Needed: 200,000 a year of the sliding end of a brake strut, which seats on a 4 mm shoe web and guides itself in the 8.5 mm bore of a tube. Its datum is the shoulder that presses a 1 mm plate, with an 8.6 mm hole, against the tube's end under 2 kN; the web bears 8 mm in front of that shoulder, with its middle 0.95 mm off the axis, and in braking the fork moves 4 mm out of the tube. A sheet bracket wraps it, with side walls 9.1 mm from the axis on the side toward which the web is offset and 6.8 mm on the other, a lip at 26.3 mm round the tip on the 6.8 mm side, and two clips 8 mm apart that reach in from the 9.1 mm side between 2.5 and 6.4 mm; all of it sees 200 °C and salt water.

A round stem and a flat forked head in one loaded piece suit forging. The fork is 23MnB4, flattened in dies with 5° of draft. Its slot is then cut square, and stem and shoulder are turned so that they are true to each other. It is zinc plated.

The stem is 8.4 mm across and 17 mm long. With the plate's 1 mm and the 4 mm of travel taken off, 12 mm still sits in the tube, 1.4 diameters. A 0.8 mm chamfer leads it in.

The prongs are 4.2 mm thick. One runs to 26.3 mm to meet the bracket's lip, while the other ends at 17 mm. The slot is 4.3 mm wide at its floor and opens outward, so the web enters easily. The floor's corners have radii of only 0.2 mm, which leave 3.9 mm flat, and a square-edged 4 mm web comes down to within 0.01 mm of the floor. Radii of 0.8 mm would leave only 2.8 mm flat and stop the web 0.27 mm short.

Behind the slot the head thickens to 8 mm. This pad fills the space between the bracket's clips.

The model, in CadQuery:

```python
"""Sliding fork."""

import cadquery as cq

GUIDE_D = 8.5  # the tube's bore, which guides the stem
DRAFT = 5
STEM_D, STEM_L, STEM_LEAD = GUIDE_D - 0.1, 17, 0.8  # plating leaves 0.07 of play
FORK_T, PAD_T, STOCK = 4.2, 8, 1
FORK_LEFT, FORK_RIGHT, SLOT_X, SHORT_PRONG, LONG_PRONG = 8.8, -6.5, 8, 17, 26.3
FORK = [(-STOCK, FORK_RIGHT, 2.5), (LONG_PRONG, FORK_RIGHT, 0.8), (LONG_PRONG, -1.8, 0.8), (SLOT_X + STOCK, -0.4, 0.8),
        (SLOT_X + STOCK, 2.3, 0.8), (SHORT_PRONG, 2.8, 0.8), (SHORT_PRONG, FORK_LEFT, 0.8), (-STOCK, FORK_LEFT, 3.5)]
FORK_SLOT = [(LONG_PRONG + 1, -4.2, 0), (LONG_PRONG - 0.5, -2.6, 1), (SLOT_X, -1.2, 0.2), (SLOT_X, 3.1, 0.2),
             (SHORT_PRONG - 0.5, 3.6, 1), (SHORT_PRONG + 1, 5.1, 0), (LONG_PRONG + 1, 5.1, 0)]  # for the shoe's web, whose square edges need tight corners at the floor
PAD = [(-0.6, -2.6, 0), (2, -2.6, 0.5), (2, -3.8, 0.5), (7.7, -3.8, 0.8), (7.7, 8.5, 0.8), (2.4, 8.5, 0.8), (2, 4, 1.2), (-0.6, 4, 0)]


def outline(corners):
    """A sketch through corners (x, y, radius)."""
    points = [corner[:2] for corner in corners]
    face = cq.Sketch().polygon(points + points[:1])
    for x, y, radius in corners:
        if radius:
            face = face.reset().vertices(cq.selectors.NearestToPointSelector((x, y, 0))).fillet(radius)
    return face.reset()


def fork_head():
    """As forged, with stock on its shoulder and in its slot."""
    head = cq.Workplane("XY").placeSketch(outline(FORK)).extrude(FORK_T / 2, taper=DRAFT)
    pad = cq.Workplane("XY").placeSketch(outline(PAD)).extrude(PAD_T / 2, taper=DRAFT)
    return head.union(pad).mirror("XY", union=True)


shoulder = cq.Workplane("YZ").rect(4 * FORK_LEFT, 2 * PAD_T).extrude(-2 * STOCK)
slot = cq.Workplane("XY").placeSketch(outline(FORK_SLOT)).extrude(PAD_T, both=True)
stem = cq.Workplane("YZ").circle(STEM_D / 2).extrude(-STEM_L).faces("<X").edges().chamfer(STEM_LEAD)

result = fork_head().cut(shoulder).cut(slot).union(stem)
```
